A pool cleaner weighs slightly too much under water and leans to the right, where its gear motor sits. This part adds lift behind the filter basket. x is right from the middle, y forward, z up.

- Net lift: at least 250 g, centred 5 to 15 mm right of the middle.
- Two pegs hang from the shell above at x ±50, y -141. They are 14 mm across at their lower end, z 150, and a little wider upward.
- Room: z 120 (screw heads) to 190 (hinge clips); y -156.8 to -122.8. Beyond x ±88.5 the rear wall curves forward, radius 54.8 mm about y -102.
- Down to 2 m under water, for years, without soaking.
- Fitted by hand from below, 100,000 a year.

Lift under 2 m of water without soaking calls for closed-cell foam. Foamed in a shut mould it gets a skin and its holes in one step.

The block is 186 x 30 mm and 66 mm high, z 122 to 188. That is about 340 cm³ without the holes; at 0.11 g/cm³ it weighs 37 g and lifts some 300 g. Its middle lies at x 10, toward the heavy side. The ends are rounded with 14 mm, because the rear wall curves in there.

Two blind holes take the pegs over 38 mm. They are 1.2 mm tighter than the pegs, so the foam grips and needs no glue or screws. In water the lift presses the bottoms of the holes against the pegs; only its own 37 g ever pulls it off. The sides narrow by 0.6 degrees downward to leave the mould.

The part in build123d (millimetres):

```python
"""Rear float. x and z are the brief's; y counts from the line of the pegs, which is y -141 there."""

import math
from build123d import *

DRAFT = 1
REAR_FLOAT = (186, 30)
REAR_FLOAT_X = 10
REAR_FLOAT_Z = (122, 188)
REAR_FLOAT_PEG = 50
PEG_D = 14
PEG_END = 150


def tan(angle):
    return math.tan(math.radians(angle))


def peg(at, d, length, way=(0, 0, 1), draft=0.5):
    """A boss or a cored hole: d across at its start, narrowing along way (widening, if the draft is negative)."""
    return Solid.make_cone(d / 2, d / 2 - length * tan(draft), length, Plane(at, z_dir=way)) if draft else rod(at, d, length, way)


def rod(at, d, length, way=(0, 0, 1)):
    return Solid.make_cylinder(d / 2, length, Plane(at, z_dir=way))


def outline(points, radii=0):
    """A flat face through points, its corners rounded by one radius or by one each."""
    corners, points = [], [Vector(*p) for p in points]
    for k, radius in enumerate(radii if isinstance(radii, list) else [radii] * len(points)):
        p = points[k]
        a, b = ((points[(k + j) % len(points)] - p).normalized() for j in (-1, 1))
        half = math.radians(a.get_angle(b)) / 2
        corners.append([p + a * radius / math.tan(half), p + (a + b).normalized() * radius * (1 / math.sin(half) - 1), p + b * radius / math.tan(half)] if radius else [p])
    edges = []
    for corner, following in zip(corners, corners[1:] + corners[:1]):
        edges += [Edge.make_three_point_arc(*corner)] if corner[1:] else []
        edges.append(Edge.make_line(corner[-1], following[0]))
    face = Face(Wire(edges))
    return face if face.normal_at().Z > 0 else -face


def rounded(size, radius, centre=(0, 0)):
    return outline([(centre[0] + i * size[0] / 2, centre[1] + j * size[1] / 2) for i, j in ((1, -1), (1, 1), (-1, 1), (-1, -1))], radius)


def drawn(face, start, end, draft=DRAFT, grow=0, plane=Plane.XY):
    """A face drawn from one level of a plane to another, narrowing by the draft as it goes."""
    wire = face.outer_wire().offset_2d(grow, Kind.INTERSECTION) if grow else face.outer_wire()
    first = Face(plane.offset(start) * wire)
    way = plane.z_dir * (end - start)
    first = first if first.normal_at().dot(way) > 0 else -first
    prism = Solid.extrude(first, way)
    if not draft:
        return prism
    sides = [f for f in prism.faces() if abs(f.normal_at().dot(plane.z_dir)) < 0.5]
    return prism.draft(sides, Plane(plane.offset(start).origin, z_dir=way), draft)


def peg_hole(x, top):
    """A float is pushed on to the end of its peg, and the hole is 1.2 tight."""
    return peg((x, 0, PEG_END), PEG_D - 1.2, top - PEG_END, draft=-0.5)


# Behind the basket, and set toward the side of the gear motor
low, top = REAR_FLOAT_Z
with BuildPart() as part:
    add(drawn(rounded(REAR_FLOAT, 14, (REAR_FLOAT_X, 0)), top, low, 0.6))
    add([peg_hole(way * REAR_FLOAT_PEG, top) for way in (1, -1)], mode=Mode.SUBTRACT)

result = part.part
```
